- Seals a plastic cover to a cast bracket at the back of a servo motor, against coolant spray (IP65), in air of 85 °C.
- The closed gap is 1.2 mm.
- Origin on the shaft axis, x towards the cable outlet.
- Cover's rim: 79.8 mm across with scooped corners, plus a tongue 27 mm wide out to x = 50, on which the lead grommet rests. The rim's wall is 2 mm thick, and 1.6 mm round the pockets.
- Screws stay outside the seal: pads of R3 at (22, 36) and pockets of R4.8 at (−22, 36), both repeated every 90° and open outwards.
- Encoder seat in the middle: 51.6 mm across, with two ears to radius 33.6.
- A socket, 16 × 5 mm, stands at (0, 31.5) in a 17.4 × 6.4 mm window, which should be closed round it.
- Clamp posts, 7.4 mm across, at (29, ±12.5).
- 20,000 a year.

A cast face and a moulded rim are not flat enough for a thin hard gasket, and only four screws press them together. Closed-cell silicone sponge follows both and stands 85 °C. It is 2 mm thick when free, so the 1.2 mm gap squeezes it by 40 %.

It is flat all over, so a steel-rule die cuts it in one stroke. The outline stays 0.1 mm inside the cover's rim and steps inwards round all eight screws. A 68 mm bore clears the encoder's ears and leaves 3.4 mm of sponge beside the R4.8 pockets.

A tongue reaches inwards round the socket. Its hole is the socket's own 16 × 5 mm, with at least 3 mm of sponge round it to cover the window. A slot 7.8 mm wide clears the clamp posts and leaves 3.1 mm to the nearest pocket, the narrowest part of the ring. Only the sponge under the cover's wall and under the lead grommet is squeezed, so the seal itself is narrowest beside the pockets, at 1.6 mm.

CAD program (OpenSCAD, mm):

```openscad
// Cover gasket. It runs inside all eight screws, and a tongue of it closes the bracket's window round the phase socket.

$fn = 96;

FRAME = 80;
LOBE_R = 4;
LOBE_X = 22;  // a screw stands in the middle of each of the eight lobes
LOBE_Y = FRAME / 2 - LOBE_R;
SCOOP_R = 7.5;  // the corners are scooped out for the mounting bolts
SLOT_R = 0.5;
PHASE_R = 31.5;
PHASE_ANGLE = 90;
PHASE_W = 16;
PHASE_T = 5;
PAD_R = 3;  // the cover stops on four pads as high as the squeezed gasket
TONGUE_W = 27;
OUTLET_X = 50;
CLAMP_X = 29;
CLAMP_Y = 12.5;
CLAMP_BOSS_D = 6.5;
GASKET_T = 2;
GASKET_BORE = 68;
GASKET_WEB = 3.5;
COVER_INSET = 0.1;
WALL = 2;
POCKET_R = 4.8;
BASE_D = 51.6;
BODY_SCREWS = [[-LOBE_X, LOBE_Y], [-LOBE_Y, -LOBE_X], [LOBE_X, -LOBE_Y], [LOBE_Y, LOBE_X]];
COVER_SCREWS = [for (p = BODY_SCREWS) [-p.x, p.y]];

PHASE_AT = PHASE_R * [cos(PHASE_ANGLE), sin(PHASE_ANGLE)];


module rounded_rectangle(width, height, radius) {
    offset(r = radius)
        square([width - 2 * radius, height - 2 * radius], center = true);
}

// The square with scooped corners and eight lobes.
module body_outline(inset = 0) {
    across = FRAME - 2 * inset;
    flat = 2 * (LOBE_X + LOBE_R - inset);
    scoop = SCOOP_R + inset;
    lobe = LOBE_R - inset;
    offset(r = lobe) offset(delta = -lobe)
        offset(r = -scoop) offset(delta = scoop) {
            square([across, flat], center = true);
            square([flat, across], center = true);
        }
}

// A corner of that radius round each screw, open to both outsides of its lobe.
module lobe_corners(screws, radius) {
    reach = 2 * LOBE_R;
    for (p = screws)
        translate([p.x + sign(p.x) * reach, p.y + sign(p.y) * reach])
            rounded_rectangle(2 * (reach + radius), 2 * (reach + radius), radius);
}

// The body's outline with the tongue under the cable outlet.
module deck_outline(inset = 0) {
    body_outline(inset);
    translate([FRAME / 2, 0])
        rounded_rectangle(2 * (OUTLET_X - FRAME / 2 - inset), TONGUE_W - 2 * inset, WALL);
}

module clamp_slot() {
    hull()
        for (y = [-CLAMP_Y, CLAMP_Y])
            translate([CLAMP_X, y])
                circle(d = CLAMP_BOSS_D + 1.3);
}

module gasket() {
    linear_extrude(height = GASKET_T)
        difference() {
            union() {
                difference() {
                    deck_outline(2 * COVER_INSET);
                    lobe_corners(BODY_SCREWS, POCKET_R);
                    lobe_corners(COVER_SCREWS, PAD_R + 0.1);
                    circle(d = GASKET_BORE, $fn = 360);
                    clamp_slot();
                }
                translate(PHASE_AT)
                    rounded_rectangle(PHASE_W + 2 * GASKET_WEB, PHASE_T + 2 * GASKET_WEB, 1);
            }
            translate(PHASE_AT)
                rounded_rectangle(PHASE_W, PHASE_T, SLOT_R);
            circle(r = BASE_D / 2 + 0.2, $fn = 360);
        }
}

gasket();
```
